We need the gear case between a robot's elbow and its hollow forearm reducer. Datum: elbow's front face and roll axis; forward is plus, mm.

- Elbow: opening of circles R56 and, 66 lower, R44. Threads: seven M5 over the upper half of a 132 circle; three M6 on R51 round the lower centre, at 180° and ±100° from the top. 6 mm dowels on the 132 circle at ±45°.
- Reducer: flange 142 across, seated at +12, pilot 92 reaching back to -2, twelve M5 holes on 132. Its input shaft, 42 across, runs back into the large gear.
- Gears from -27 to -17: 79 across on the axis, 49 across 62 below it; the small one's 24 mm hub reaches -9.
- A motor plate closes the rear at -31, with M4 screws, two of which also hold a cable plate. It sets the gears' centres.
- At the roll's zero a round-nosed 4 mm gauge key lies in two slots, one on top of the forearm's collar and one in the case's front edge.

Design for 117 N m of torque and 760 N m of tilt. Grease must stay in and be renewable. 1,000 a year.

The case is full of round rooms that open to the front or back, so an A356 gravity die casting can draw them both ways without cores. Both ends are then milled.

The body follows the elbow's opening with 2 mm to spare all round. A 12 mm flange stays outside and takes the load. Seven M5 screws pass through reducer and flange into the elbow. Behind three of the lower five lies the gear case, not the elbow, so all five are tapped into the case and hold the reducer there on the bench.

The gear rooms are bored to 87 and 54 mm, which leaves 4 and 2.5 mm round the teeth for grease. Two 4 mm dowel holes in the rear face locate the motor plate, and eight M4 threads round both rooms press it on its gasket. An O-ring recess surrounds the reducer's pilot. Two M8 x 1 ports in front let grease in and out.

CAD program (FreeCAD, mm):

```python
"""J4 case, for the forearm's roll. X runs forward along the roll axis, with the elbow's front face at 216; Y points up."""

import math

import FreeCAD as App
import Part
from FreeCAD import Vector

STOCK, LEAD_IN = 2.5, 0.5
PITCH = {4: 0.7, 5: 0.8}
TAP_DRILL = {4: 3.3, 5: 4.2}
CLEARANCE = {5: 5.5, 6: 6.6}
COUNTERBORE = {6: 11}
DRILL_POINT = 140


def polar(r, angle, centre=(0, 0)):
    return centre[0] + r * math.cos(math.radians(angle)), centre[1] + r * math.sin(math.radians(angle))


def ring(pcd, count, start=0):
    return [polar(pcd / 2, start + 360 * k / count) for k in range(count)]


FIT = 0.04  # play on the diameter of a pilot
RING_RECESS = 2
GREASE_PLUG_D = 8
DOWEL_PLAY = 0.02  # a dowel is pressed into one piece and slides into the other
ZERO_SLOT = 4
ELBOW_FRONT = 216
J4_OFFSET = 62  # between the axes of the gear and its pinion
J4_FLANGE_R, J4_BODY_R, J4_SPAN, J4_CASE_X, J4_PLATE_T = (74, 58), (54, 42), 66, (185, 228), 8
J4_SEAT_X = 214
J4_GEAR_ROOM_X = 202
J4_RING = 92
J4_RING_FLANGE_T = 12
J4_RING_PCD = 132
J4_PLATE_R = 49
HARNESS_OFF = 30
HARNESS_T = 2
J4_DOWELS = [polar(J4_RING_PCD / 2, a) for a in (45, -45)]


def hull(r0, r1, span, x):
    """Two circles and their tangents, square to X: r0 on the roll axis, r1 at span below it."""
    a, far = math.degrees(math.acos((r0 - r1) / span)), (span, 0)
    p = [polar(r0, a), (-r0, 0), polar(r0, -a), polar(r1, -a, far), (span + r1, 0), polar(r1, a, far)]
    p = [Vector(x, -u, v) for u, v in p]
    return Part.Wire([
        Part.Arc(p[0], p[1], p[2]).toShape(),
        Part.LineSegment(p[2], p[3]).toShape(),
        Part.Arc(p[3], p[4], p[5]).toShape(),
        Part.LineSegment(p[5], p[0]).toShape(),
    ])


def cast_section(radii, x, draft=2):
    """The drafted outline of the casting at x; it is widest at the parting plane."""
    inset = abs(x - (ELBOW_FRONT - STOCK)) * math.tan(math.radians(draft))
    return hull(radii[0] - inset, radii[1] - inset, J4_SPAN, x)


def bore(d, x0, x1, y=0, z=0):
    """A round cutter along X, from x0 up to x1."""
    return Part.makeCylinder(d / 2, x1 - x0, Vector(x0, y, z), Vector(1, 0, 0))


def point(d, angle=DRILL_POINT):
    """The length of a drill's point."""
    return d / 2 / math.tan(math.radians(angle / 2))


def drilled_hole(d, depth, x, y, z, way):
    """A blind hole from the face at x, with the drill's point; way is 1 or -1 along X."""
    axis = Vector(way, 0, 0)
    return [
        Part.makeCylinder(d / 2, depth + 1, Vector(x - way, y, z), axis),
        Part.makeCone(d / 2, 0, point(d), Vector(x + way * depth, y, z), axis),
    ]


def tapped_holes(at, d, length, grip, x, way):
    """Blind, with the drill's point under the thread."""
    thread = length - grip + 2 * PITCH[d]
    drilled = thread + 2 * PITCH[d]
    tools = []
    for y, z in at:
        tools.append(Part.makeCylinder(d / 2, thread + 1, Vector(x - way, y, z), Vector(way, 0, 0)))
        tools += drilled_hole(TAP_DRILL[d], drilled, x, y, z, way)
    return tools


back, front = J4_CASE_X
parting = ELBOW_FRONT - STOCK

flange = Part.makeLoft([cast_section(J4_FLANGE_R, ELBOW_FRONT), cast_section(J4_FLANGE_R, front)], True, True)
neck = Part.Face(hull(*J4_BODY_R, J4_SPAN, parting)).extrude(Vector(STOCK, 0, 0))  # milled with the flange's back
body = Part.makeLoft([cast_section(J4_BODY_R, back), cast_section(J4_BODY_R, parting)], True, True)
case = flange.fuse([neck, body]).removeSplitter()

# the reducer's seat with its chamfered mouth, and the recess for an O-ring, which keeps the grease from the screw holes
seat_r = (J4_RING + FIT) / 2
mouth = front - RING_RECESS
rooms = [
    bore(J4_RING + FIT, J4_SEAT_X, J4_SEAT_X + 16),
    Part.makeCone(seat_r, seat_r + LEAD_IN, LEAD_IN, Vector(mouth - LEAD_IN, 0, 0), Vector(1, 0, 0)),
    bore(J4_RING + 7, mouth, front + 0.5),
    bore(87, J4_GEAR_ROOM_X - 19, J4_GEAR_ROOM_X),  # gear room
    bore(54, J4_GEAR_ROOM_X - 19, J4_GEAR_ROOM_X, -J4_OFFSET),  # pinion room
    bore(30, 201.5, 209, -J4_OFFSET),  # hub room
    bore(50, 200, 220),  # shaft way
]
for room in rooms:
    case = case.cut(room)

holes = []

# case screws, with counterbores
for y, z in [polar(51, a, (-J4_SPAN, 0)) for a in (100, -100, 180)]:
    holes.append(bore(CLEARANCE[6], ELBOW_FRONT - 0.5, ELBOW_FRONT + 5.5, y, z))
    holes.append(bore(COUNTERBORE[6], ELBOW_FRONT + 5.5, front + 0.5, y, z))

# through the reducer's ring and the case
for y, z in ring(J4_RING_PCD, 12, -90)[:7]:
    holes.append(bore(CLEARANCE[5], ELBOW_FRONT - 0.5, front + 1, y, z))

# with the harness screws, eight round both gear rooms
plate_screws = [polar(J4_PLATE_R, a) for a in (0, 118, -118)] + [polar(35, a, (-J4_SPAN, 0)) for a in (93, 180, -93)]
harness_screws = [polar(J4_PLATE_R, a) for a in (60, -60)]
holes += tapped_holes(plate_screws, 4, 18, J4_PLATE_T, back, 1)
holes += tapped_holes(harness_screws, 4, 50, J4_PLATE_T + HARNESS_OFF + HARNESS_T, back, 1)
holes += tapped_holes(ring(J4_RING_PCD, 12, -90)[7:], 5, 22, J4_RING_FLANGE_T, front, -1)

# grease inlet and outlet, on the two sides of the mesh
for y, z in [(-80, -14), (-80, 14)]:
    holes.append(bore(GREASE_PLUG_D, J4_GEAR_ROOM_X - 1, front + 1, y, z))

for y, z in J4_DOWELS:
    holes.append(bore(6 + DOWEL_PLAY, ELBOW_FRONT - 1, front + 1, y, z))

# they set the gears' centres
for y, z in [(-45, 38), (-45, -38)]:
    holes += drilled_hole(4, 7, back, y, z, 1)

# zero notch: its round end, in the flange's rim
holes.append(bore(ZERO_SLOT, front - 5, front + 1, J4_FLANGE_R[0]))

case = case.cut(holes).removeSplitter()

result = case
Part.show(result)
```
